- Holds an ultrasonic sensor in a robot's front cover and frames its two eyes.
- The cover is 3 mm thick, with a round-ended opening 66 x 27. It leans back about 5 degrees there, and its skin falls back 3 mm at 38 mm to either side.
- Sensor, from its board's front face and middle: two cans of 16 diameter, 12 long, at x ±13. The board is 1.6 thick, with 3.2 holes at x ±26.5.
- The sensor is fitted and replaced from inside the cover.
- The cans must look out freely, yet not stand proud where a hand can knock them.
- Painted to match the cover. 200 a year.

The flange has to follow a skin that curves both ways, and 200 pieces a year don't pay for a tool. Printed nylon gives that shape directly.

A 76 x 36 flange stands 1.6 mm proud and covers the opening's edge by about 5 mm, which gives room for glue. Behind it a 64.8 x 25.8 plug fills the opening with 0.6 mm of play and runs back to a flat seat for the board.

Two 16.6 mm bores take the cans. The seat's depth puts the cans' faces about 2 to 4 mm behind the front. From there each bore opens at 30 degrees a side to about 20 mm, so its rim stays out of the sound's way. About 6 mm of flange remains between the two dishes.

Pilot holes of 2.3 mm, 9.5 deep, take small tapping screws through the board.

The part in CadQuery (millimetres):

```python
"""Sonar bezel, drawn in its place on the robot: the front is toward -y, and z is the height above the floor.
The middle of the board's front face lies at (0, -177, 482)."""

import math
import cadquery as cq

SKIRT = ((135, 255, -241, 270, 2), (195, 247, -234, 258, 2), (270, 230, -222, 234, 2.03), (345, 209, -209, 206, 2.08), (420, 190, -198, 181, 2.14),
         (492, 175, -190, 161, 2.2), (565, 165, -186, 147, 2.25), (640, 159, -184, 138, 2.3), (712, 156, -183, 133, 2.3), (784, 154, -182, 128, 2.3),
         (828, 147, -174, 120, 2.3), (858, 131, -160, 104, 2.3), (894, 98, -132, 74, 2.3))
SECTIONS = 24  # sections in each loft
DRAFT = 1.5
BOND = 0.2  # the flange stands half of this off the skin, for glue
GAP = 0.6  # round the plug, in the cover's opening
SONAR_Z, SONAR_PITCH, SONAR_CAN, BEZEL, BEZEL_HOLE = 482, 26, 16, (76, 36), (66, 27)
SIDES = (1, -1)  # left, right
FRONT = (0, -1, 0)


def row_curve(rows):
    """Steps between the rows and slopes at them, for curves that pass through all rows and never overshoot."""
    steps = [math.hypot(b[0] - a[0], max(abs(v - u) for u, v in zip(a[1:4], b[1:4]))) for a, b in zip(rows, rows[1:])]
    rates = [[(v - u) / step for u, v in zip(a, b)] for a, b, step in zip(rows, rows[1:], steps)]
    slopes = [rates[0], *([2 * p * q / (p + q) if p * q > 0 else 0 for p, q in zip(a, b)] for a, b in zip(rates, rates[1:])), rates[-1]]
    return steps, slopes


def row_at(rows, share):
    steps, slopes = row_curve(rows)
    along, k = share * sum(steps), 0
    while k < len(steps) - 1 and along > steps[k]:
        along, k = along - steps[k], k + 1
    t, step = along / steps[k], steps[k]
    return [(1 + 2 * t) * (1 - t) ** 2 * a + t * (1 - t) ** 2 * step * p + t * t * (3 - 2 * t) * b + t * t * (t - 1) * step * q
            for a, b, p, q in zip(rows[k], rows[k + 1], slopes[k], slopes[k + 1])]


def skin_point(rows, share, turn, wall=0):
    """A point of the skin, at a share of its length and a turn from +x toward +y; with wall, that far inside it."""
    if wall:
        rise = skin_point(rows, share + 0.01, turn) - skin_point(rows, share - 0.01, turn)
        run = skin_point(rows, share, turn + 3) - skin_point(rows, share, turn - 3)
        return skin_point(rows, share, turn) - run.cross(rise).normalized() * wall
    z, half, front, back, fullness = row_at(rows, share)
    c, s = math.cos(math.radians(turn)), math.sin(math.radians(turn))
    reach = (abs(c) ** fullness + abs(s) ** fullness) ** (-1 / fullness)
    return cq.Vector(half * reach * c, (back if s > 0 else -front) * reach * s, z)


def body(rows, wall=0):
    """The smooth solid through the rows; with wall, the room inside it, or if negative a coat round it."""
    turns, wires = [15 * j for j in range(24)], []
    lean = math.tan(math.radians(DRAFT))  # both halves lean in from the parting
    for k in range(SECTIONS):
        share = k / (SECTIONS - 1)
        points = [skin_point(rows, share, turn, wall) for turn in turns]
        if k in (0, SECTIONS - 1):  # a wide end is level and open
            z = row_at(rows, share)[0]
            rises = [skin_point(rows, share + 0.01, turn) - skin_point(rows, share - 0.01, turn) for turn in turns]
            points = [point + rise * ((z - point.z) / rise.z) for point, rise in zip(points, rises)]
        rear, front = points[:13], points[12:] + points[:1]
        edges = []
        for way, arc in ((1, level(rear)), (-1, level(front))):
            pull = abs(arc[1].y)
            tangents = [cq.Vector(-way * lean, way, 0) * pull, cq.Vector(-way * lean, -way, 0) * pull]
            edges.append(cq.Edge.makeSpline(arc, tangents=tangents, parameters=list(range(13)), scale=False))
        wires.append(cq.Wire.assembleEdges(edges))
    return cq.Solid.makeLoft(wires)


def level(arc):
    """The arc with both ends on the parting."""
    return [cq.Vector(arc[0].x, 0, arc[0].z), *arc[1:-1], cq.Vector(arc[-1].x, 0, arc[-1].z)]


SONAR_Y, SONAR_SCREW_X, SONAR_CAN_L = -177, 26.5, 12  # the seat of the sonar's board


def seat():
    """The front view at the board's seat, centred on the sonar; it extrudes toward the front."""
    return cq.Workplane("XZ", origin=(0, SONAR_Y, SONAR_Z))


flange = seat().slot2D(*BEZEL).extrude(30).cut(cq.Workplane(obj=body(SKIRT, -BOND / 2)))
spigot = seat().slot2D(BEZEL_HOLE[0] - 2 * GAP, BEZEL_HOLE[1] - 2 * GAP).extrude(30)
cans = seat().pushPoints([(side * SONAR_PITCH / 2, 0) for side in SIDES]).circle((SONAR_CAN + 0.6) / 2).extrude(30)
screws = seat().pushPoints([(side * SONAR_SCREW_X, 0) for side in SIDES]).circle(2.3 / 2).extrude(9.5)

bezel = flange.union(spigot).intersect(cq.Workplane(obj=body(SKIRT, -1.6))).cut(cans)
for side in SIDES:
    horn = cq.Solid.makeCone(SONAR_CAN / 2, SONAR_CAN / 2 + 6 * math.tan(math.radians(30)), 6,
                             cq.Vector(side * SONAR_PITCH / 2, SONAR_Y - SONAR_CAN_L, SONAR_Z), cq.Vector(*FRONT))
    bezel = bezel.cut(cq.Workplane(obj=horn))

result = bezel.cut(screws)
```
